Middle body shell of a folding quadcopter, between belly and lid. It carries the boards and half of each arm hinge. Origin: rotor centre, belly's rim; y aft, mm.

- Belly: 5 mm bosses, 0.8 proud, at (±23.5, -91), (±36, 56). Its walls before the rear hubs, out to x ±54.5 and from y 80.5, carry the rear ears at z 0.
- Lid: rim z 20; screws (±36, -54), (±24, 89). Forward of y -107.5 its skirt, and a bezel with the air grille, close the nose down to z 2.
- Front pivots (±47.4, -95): support 23 mm hubs on washers at z 4; pin neck 4.6. Stop the arms open, 30° forward of x; hub walls (radius 10–11.5) end 92° either side of the arm.
- Rear pivots (±47.4, 95): cap hubs at z 0; 4 mm pin, shoulder z 3. Cam ridges 1.5 high, 50° flanks, click at 30° aft of x and 60° further.
- Each pin pushes 83 N sideways.
- Controller: 30.5 mm square, centre y -38, z 9. Satellite module: (0, 36), (0, 68), z 12. Antenna: 4 mm, y 81, z 12. Lamp board: y -118.5.
- Pass motor, battery and servo leads; let air reach the battery below and leave aft.
- Spray. 5,000 yearly.

Everything stands on one level, so I make a 2 mm deck with the walls, posts and ribs rising from it. They all draw upward from one mould. PC-ABS is tough enough for knocks and takes thread-forming screws.

The walls taper from 1.9 mm at the deck to 1.5 mm at the rim. The front ears are 2.5 mm thick. Between the chamfers about 1.8 mm of that bears on the 4.6 mm neck, so 83 N gives 10 MPa. The rear ears are 3 mm thick on a 4 mm pin, 7.7 MPa. The rear ears carry two pairs of notches underneath for the cams, eased toward the stops. Posts beside the front ears meet the hub walls when the arms are open.

The lid's screw bosses are 5 mm across, cored from below, and tied to the walls by 1.3 mm webs. Four windows in the deck pass air down to the battery, and seven slots 2.5 mm wide let it out at the tail. Separate openings pass the rear motors' wires, the battery leads and the plug on the servos' lead to the flight board.

Spray comes in too, by the tail slots and where the walls stop short at the front hubs, and this shell can't keep it off the boards. So I ask the boards' designer for about 0.05 mm of conformal coating on all of them before they go in, with the sockets, the barometer and the controller's solder pads masked. The pads are brushed with it once the motor and battery leads are soldered on, before the flight board covers them. The coating makes the 1.6 mm lamp board 1.7 mm thick, so its ribs stand 1.8 mm apart at the deck.

The model, in CadQuery:

```python
"""Frame. The origin lies 86 mm below the belly's rim, so z here is the brief's z plus 86."""

from math import atan2, copysign, cos, degrees, radians, sin, tan
import cadquery as cq

DRAFT, FINE_DRAFT, LEAST_DRAFT = 1, 0.75, 0.6
WALL, RIB, ROOT_R = 1.6, 1.2, 0.6
PLAY, LEAD_IN = 0.2, 0.3
BOSS = 5
PILOT = 2
PILOT_DEEP = 7.5
CLEAR = 2.8
SMALL_BOSS = 4.2
SMALL_PILOT = 1.6
SMALL_DEEP = 5.5
ROTOR_PITCH = 320
ARM, ARM_SWEEP = 130, 30
FOLD = {-1: 110, 1: 90 - ARM_SWEEP}  # all fold aft: the front arms beside the body, the rear ones parallel behind it
PIVOT_X = ROTOR_PITCH / 2 - ARM * cos(radians(ARM_SWEEP))
PIVOT_Y = ROTOR_PITCH / 2 - ARM * sin(radians(ARM_SWEEP))
FRONT_ARM_Z, REAR_ARM_Z = 90.5, 70.5
HUB_D = 23
HUB_H = 15.2
HUB_WRAP = 92
PIN_D = 4
PIN_NECK_D = 4.6
PIN_BITE = 0.09
WASHER_T = 0.5
END_FLOAT, LOWER_EAR, UPPER_EAR = 0.3, 2.5, 3  # the detent's spring takes up the float, and keeps the hub down on its thrust washer
EAR_GAP = WASHER_T + HUB_H + END_FLOAT
STOP_R = (9.9, 13.8)
STOP_H = 6
STOP_GAP = 0.3
OPEN_STOP = 36
LOBE_CREST, LOBE_H, LOBE_R, LOBE_FLANK, CAM_LIFT, NOTCH_SLACK = 1.6, 1.5, (5.2, 8), 50, 1.2, 0.4
HALF_W, HALF_L = 31, 100
FRAME_Z = 86
DECK_Z = 88
LID_Z = 106
NOSE = [(0, -129.5, 140), (33, -125, 13), (45.5, -104, 4.5)]
FLANK = [(36, -99, 2), (36, -80, 3), (42.3, -72, 4.5), (44, -41, 4.5), (HALF_W, -28, 3), (HALF_W, HALF_L, 4.5)]
SPONSON = [(HALF_W, 47, 1), (44, 50, 3), (40.8, 79, 4), (39, 84, 4), (39, HALF_L, 5)]
HUB_WINDOW = 83
BUTTRESS_X, BUTTRESS_Y = 54.5, 80.5  # the belly's wall before each rear hub backs the arm's stop and carries the upper ear; it stands out over the arm's root
BELLY_SCREWS = [(s * x, y) for x, y in ((23.5, -91), (36, 56)) for s in (1, -1)]
LID_SCREWS = [(s * x, y) for x, y in ((36, -54), (24, 89)) for s in (1, -1)]
SPIGOT = 0.8
VENTS, VENT_PITCH, VENT_W, VENT_H = 7, 5, 2.5, 9
DECK_WINDOWS = [(4, 22, -14, 28), (5, 22, 34, 74)]  # the air from the grille washes the battery through these
PCB_T = 1.6
LAMP_BOARD_Y = -118.5
STACK_Y = -38
STACK_PITCH = 30.5
STACK_Z = 95
STACK_HOLES = [(x * STACK_PITCH / 2, y * STACK_PITCH / 2) for x in (1, -1) for y in (1, -1)]
GPS_Y = 52
GPS_Z = 98
GPS_PITCH = 32
GPS_POSTS = [(0, GPS_Y + s * GPS_PITCH / 2) for s in (1, -1)]
ANTENNA_D, ANTENNA_L, ANTENNA_CLIPS = 4, 44, (-8, 6, 20)
ANTENNA_Y = 81
ANTENNA_Z = 98
DECK_SLOT = (14.5, -86)
PLUG_WAY = (10, 5)
REAR_WIRES, POWER_WIRES = (26.6, 29, 45, 56), (-8, 8, -99, -87)
PACK_W = 50
MOUTH_CHAMFER = 1.5
WEB = 1.3
WEB_H = 17


def polar(radius, angle):
    return radius * cos(radians(angle)), radius * sin(radians(angle))


def both_sides(half):
    return half + [(-x, y, r) for x, y, r in reversed(half) if x]


def rectangle(x0, x1, y0, y1, r=0):
    return [(x0, y0, r), (x1, y0, r), (x1, y1, r), (x0, y1, r)]


def outline(corners, z=0, inset=0):
    """A plan through corners (x, y, radius) at height z, drawn in by inset."""
    area = sum(a[0] * b[1] - b[0] * a[1] for a, b in zip(corners, corners[1:] + corners[:1]))
    points = [cq.Vector(x, y, z) for x, y, r in corners[::1 if area > 0 else -1]]
    plan = cq.Face.makeFromWires(cq.Wire.makePolygon(points, close=True))
    for x, y, r in corners:
        if r:
            plan = plan.fillet2D(r, cq.selectors.NearestToPointSelector((x, y, z)).filter(plan.Vertices()))
    wire = plan.outerWire()
    if inset:
        wire = wire.offset2D(-inset, "intersection")[0]
    return cq.Workplane("XY", origin=(0, 0, z)).add(wire).toPending()


def block(x0, x1, y0, y1, root, tip, draft=FINE_DRAFT):
    """A rib, pad or pocket that narrows from the height root to the height tip."""
    middle = ((x0 + x1) / 2, (y0 + y1) / 2, root)
    return cq.Workplane("XY", origin=middle).rect(abs(x1 - x0), abs(y1 - y0)).extrude(tip - root, taper=draft)


def round_post(places, d, root, tip, draft=FINE_DRAFT):
    """Bosses, pegs or bores of diameter d at the height tip, wider toward the height root."""
    height = abs(tip - root)
    post = cq.Solid.makeCone(
        d / 2 + height * tan(radians(draft)), d / 2, height, cq.Vector(0, 0, 0), cq.Vector(0, 0, copysign(1, tip - root))
    )
    return cq.Workplane("XY", origin=(0, 0, root)).pushPoints(places).eachpoint(lambda place: post.moved(place), True)


def bore(places, d, z0, z1):
    return cq.Workplane("XY", origin=(0, 0, z0)).pushPoints(places).circle(d / 2).extrude(z1 - z0)


def lead_in(places, d, mouth, inward):
    """A chamfer at the mouth of bores that run up (1) or down (-1) from it."""
    return round_post(places, d - 0.2, mouth, mouth + inward * (LEAD_IN + 0.1), 45)


def pilot(places, d, mouth, end):
    return bore(places, d, mouth, end).union(lead_in(places, d, mouth, 1 if end > mouth else -1))


def web(boss, end, floor):
    """A rib along x or y that ties a screw boss to a wall."""
    way = (cq.Vector(*end) - cq.Vector(*boss)).normalized()
    start, side = cq.Vector(*boss) + way * (BOSS / 2 - 0.5), cq.Vector(abs(way.y), abs(way.x)) * (WEB / 2)
    return block(start.x - side.x, end[0] + side.x, start.y - side.y, end[1] + side.y, floor, floor + WEB_H, LEAST_DRAFT)


def heading(sx, sy):
    return degrees(atan2(sy * sin(radians(ARM_SWEEP)), sx * cos(radians(ARM_SWEEP))))


def pivots(sy):
    return [(sx * PIVOT_X, sy * PIVOT_Y) for sx in (1, -1)]


def ears(sy, z, thick, root):
    """A pair of hinge ears, each joined to its shell through the root corners (x, |y|)."""
    pair = cq.Workplane("XY", origin=(0, 0, z)).pushPoints(pivots(sy)).circle(HUB_D / 2).extrude(thick)
    for sx in (1, -1):
        pair = pair.union(outline([(sx * x, sy * y, 0) for x, y in root], z).extrude(thick))
    return pair


def arm_stop(sx, sy, start, span, ear_top, root):
    """The post that a hub's wall meets; its angles count from the open arm, the way it folds."""
    corners = [polar(r, heading(sx, sy) + sx * a) for r, a in ((STOP_R[0], start), (STOP_R[1], start), (STOP_R[1], start + span), (STOP_R[0], start + span))]
    foot = outline([(sx * PIVOT_X + x, sy * PIVOT_Y + y, 0) for x, y in corners], root, (root - ear_top) * tan(radians(DRAFT)))
    return foot.extrude(ear_top + STOP_H - root, taper=DRAFT)


def lobe(grow, ease=0):
    """A ridge along x that widens with the radius, so that its whole flank bears; grow makes it longer and taller, and ease shifts one flank outward."""
    middle, sections = sum(LOBE_R) / 2, []
    for radius in (LOBE_R[0] - grow, LOBE_R[1] + grow):
        ridge = []
        for s, z in ((-1, 0), (1, 0), (1, LOBE_H + grow), (-1, LOBE_H + grow)):
            half = LOBE_CREST / 2 + (LOBE_H - z) / tan(radians(LOBE_FLANK)) + max(s * ease, 0)
            ridge.append(cq.Vector(radius, s * half * radius / middle, z))
        sections.append(cq.Wire.makePolygon(ridge, close=True))
    return cq.Solid.makeLoft(sections, True)


def detent_notches(sy, z):
    """Grooves under the upper ears for the cams' lobes, open and folded; each is eased toward its stop."""
    notches = []
    for sx in (1, -1):
        for turn, way in ((0, -sx), (FOLD[sy], sx)):
            for half_turn in (0, 180):
                place = cq.Location(
                    (sx * PIVOT_X, sy * PIVOT_Y, z + CAM_LIFT - LOBE_H), (0, 0, 1), heading(sx, sy) + sx * turn + half_turn
                )
                notches.append(lobe(PLAY, way * NOTCH_SLACK).moved(place))
    return notches


front_ear, rear_ear = FRONT_ARM_Z - WASHER_T, REAR_ARM_Z - WASHER_T + EAR_GAP
walled = both_sides([(FLANK[0][0], -HUB_WINDOW - 8, 0), *FLANK[1:]])

frame = outline(walled, DECK_Z).extrude(LID_Z - DECK_Z, taper=FINE_DRAFT)
room = outline(walled, LID_Z, WALL + 0.1).extrude(DECK_Z - LID_Z, taper=FINE_DRAFT)
frame = frame.cut(room.faces("<Z").edges().fillet(ROOT_R))
frame = frame.cut(block(-50, 50, -HALF_L, -HUB_WINDOW, LID_Z, DECK_Z))
for k in range(VENTS):
    x = (k - (VENTS - 1) / 2) * VENT_PITCH
    frame = frame.cut(block(x - VENT_W / 2, x + VENT_W / 2, HALF_L - 5, HALF_L + 5, LID_Z, LID_Z - VENT_H))
frame = frame.union(outline(both_sides(NOSE + FLANK[:-1] + SPONSON), FRAME_Z).extrude(DECK_Z - FRAME_Z))
frame = frame.union(ears(-1, front_ear - LOWER_EAR, LOWER_EAR, [(30, 74), (41, 74), (PIVOT_X + 5, 86), (PIVOT_X, 104), (30, 104)]))  # carried on under the hub
frame = frame.union(ears(1, rear_ear, UPPER_EAR, [(30, BUTTRESS_Y), (BUTTRESS_X, BUTTRESS_Y), (BUTTRESS_X, 99), (30, 99)]))  # carried on over the hub
for notch in detent_notches(1, rear_ear):
    frame = frame.cut(notch)
for sx in (1, -1):
    frame = frame.union(arm_stop(sx, -1, -HUB_WRAP - STOP_GAP, -OPEN_STOP, front_ear, DECK_Z))
frame = frame.cut(pilot(pivots(1), PIN_D + 0.1, rear_ear, LID_Z))
frame = frame.cut(pilot(pivots(-1), PIN_NECK_D - PIN_BITE, front_ear - LOWER_EAR, LID_Z))
frame = frame.cut(
    cq.Workplane("YZ", origin=(-PACK_W / 2 - 3, 0, 0))
    .polyline([(HALF_L - 2 * MOUTH_CHAMFER, FRAME_Z), (HALF_L, FRAME_Z), (HALF_L, FRAME_Z + MOUTH_CHAMFER)])
    .close()
    .extrude(PACK_W + 6)
)

# tall bosses with a pilot from above, cored out from below
within = outline(walled, DECK_Z, WALL / 2).extrude(LID_Z - DECK_Z)
for x, y in LID_SCREWS:
    frame = frame.union(web((x, y), (x + copysign(8, x), y), DECK_Z).intersect(within))
    frame = frame.union(web((x, y), (x, y + (11 if y > 0 else -7)), DECK_Z).intersect(within))
frame = frame.union(round_post(LID_SCREWS, BOSS, DECK_Z, LID_Z))
frame = frame.cut(pilot(LID_SCREWS, PILOT, LID_Z, LID_Z - PILOT_DEEP))
frame = frame.cut(round_post(LID_SCREWS, 2.4, DECK_Z - 3, LID_Z - PILOT_DEEP - RIB))

frame = frame.union(round_post(BELLY_SCREWS, 8, DECK_Z, DECK_Z + SPIGOT))
frame = frame.cut(bore(BELLY_SCREWS, BOSS + PLAY, FRAME_Z, FRAME_Z + SPIGOT))
frame = frame.cut(bore(BELLY_SCREWS, CLEAR, FRAME_Z, LID_Z))

# posts for the boards, and half-round saddles that the antenna is glued into
stack = [(x, STACK_Y + y) for x, y in STACK_HOLES]
frame = frame.union(round_post(stack, 6, DECK_Z, STACK_Z))
frame = frame.cut(pilot(stack, 2.3, STACK_Z, DECK_Z))
frame = frame.union(round_post(GPS_POSTS, SMALL_BOSS, DECK_Z, GPS_Z))
frame = frame.cut(pilot(GPS_POSTS, SMALL_PILOT, GPS_Z, GPS_Z - SMALL_DEEP))
frame = frame.cut(round_post(GPS_POSTS, 2, FRAME_Z, GPS_Z - SMALL_DEEP - RIB))
for x in ANTENNA_CLIPS:
    frame = frame.union(block(x - 0.9, x + 0.9, ANTENNA_Y - 3.8, ANTENNA_Y + 3.8, DECK_Z, ANTENNA_Z))
frame = frame.cut(
    cq.Workplane("YZ", origin=(-ANTENNA_L / 2, ANTENNA_Y, ANTENNA_Z)).circle(ANTENNA_D / 2 + 0.03).extrude(ANTENNA_L)
)
for s in (1, -1):  # ribs that hold the lamp board, with room for its coating, and back the bezel
    frame = frame.union(block(s * 15.2, s * 16.4, -125, LAMP_BOARD_Y - 0.1, DECK_Z, DECK_Z + 6))
    frame = frame.union(block(s * 24.6, s * 25.8, LAMP_BOARD_Y + PCB_T + 0.1, -111, DECK_Z, DECK_Z + 8))

# ways for cables and air
ways = [
    rectangle(s * x0, s * x1, y0, y1, (x1 - x0) / 6)
    for s in (1, -1)
    for x0, x1, y0, y1 in (REAR_WIRES, *DECK_WINDOWS)
]
ways.append(rectangle(*POWER_WIRES, 2))
ways.append(
    rectangle(
        DECK_SLOT[0] - PLUG_WAY[0] / 2,
        DECK_SLOT[0] + PLUG_WAY[0] / 2,
        DECK_SLOT[1] - PLUG_WAY[1] / 2,
        DECK_SLOT[1] + PLUG_WAY[1] / 2,
        0.8,
    )
)
for corners in ways:
    frame = frame.cut(outline(corners, FRAME_Z).extrude(DECK_Z + ROOT_R - FRAME_Z))

result = frame
```
